A finger joint's angle is read from a tiny magnet on the end of a steel worm shaft. We need the piece that carries that magnet: 180 a year, in a greased gear room.

Measure from the shaft's end face, outward. The shaft has a blind hole on its axis, 1.55 mm across and 1.7 deep. The magnet is 1.5 across and 1.5 long, magnetised across its axis. The sensor chip's face is 2.3 mm out, and the magnet should come close without touching; the shaft floats 0.05 mm. Steel right behind the magnet would weaken its field at the chip.

A gear with an M3 × 0.35 internal thread sits on the shaft's end. At times it unscrews outward until its face is 1.1 mm past the end, so it must pass freely over whatever you put there. Loads are negligible, but the magnet must run true.

The holder has to be non-magnetic, small and concentric, so I turn it from stainless 303, which also cuts cleanly at this size. Pocket, head and stem are made in one chucking, and the magnet therefore runs true.

The stem, 1.5 × 1.5 mm, is bonded in the shaft's hole. The head is 2.5 mm across, because the gear's thread is about 2.6 mm inside and has to pass over it. It is 1.2 mm long with a pocket 0.8 deep. That leaves 0.4 mm of stainless between magnet and steel, and the magnet's face 1.9 mm from the shaft's end: 0.4 short of the chip, many times the shaft's float.

The pocket is 1.55 mm across, which leaves a wall of just under 0.5 mm and a thin gap for adhesive.

The part in CadQuery (millimetres):

```python
"""Magnet holder. Not magnetic. It keeps the magnet clear of the base worm's steel, so that the sensor has 54 to 64 mT where it needs 40; the released clutch gear runs on over it."""

import cadquery as cq

MAGNET_D = 1.5
MAGNET_SUNK = 0.8
HOLDER_D, HOLDER_HEAD, HOLDER_STEM_D, HOLDER_STEM = 2.5, 1.2, 1.5, 1.5
LEAD_IN = 0.1

holder = (
    cq.Workplane("XY")
    .circle(HOLDER_D / 2)
    .extrude(HOLDER_HEAD)
    .faces("<Z")
    .workplane()
    .circle(HOLDER_STEM_D / 2)
    .extrude(HOLDER_STEM)
    .faces("<Z or >Z")
    .edges()
    .chamfer(LEAD_IN)
    .faces(">Z")
    .workplane()
    .hole(MAGNET_D + 0.05, MAGNET_SUNK)
)

result = holder
```
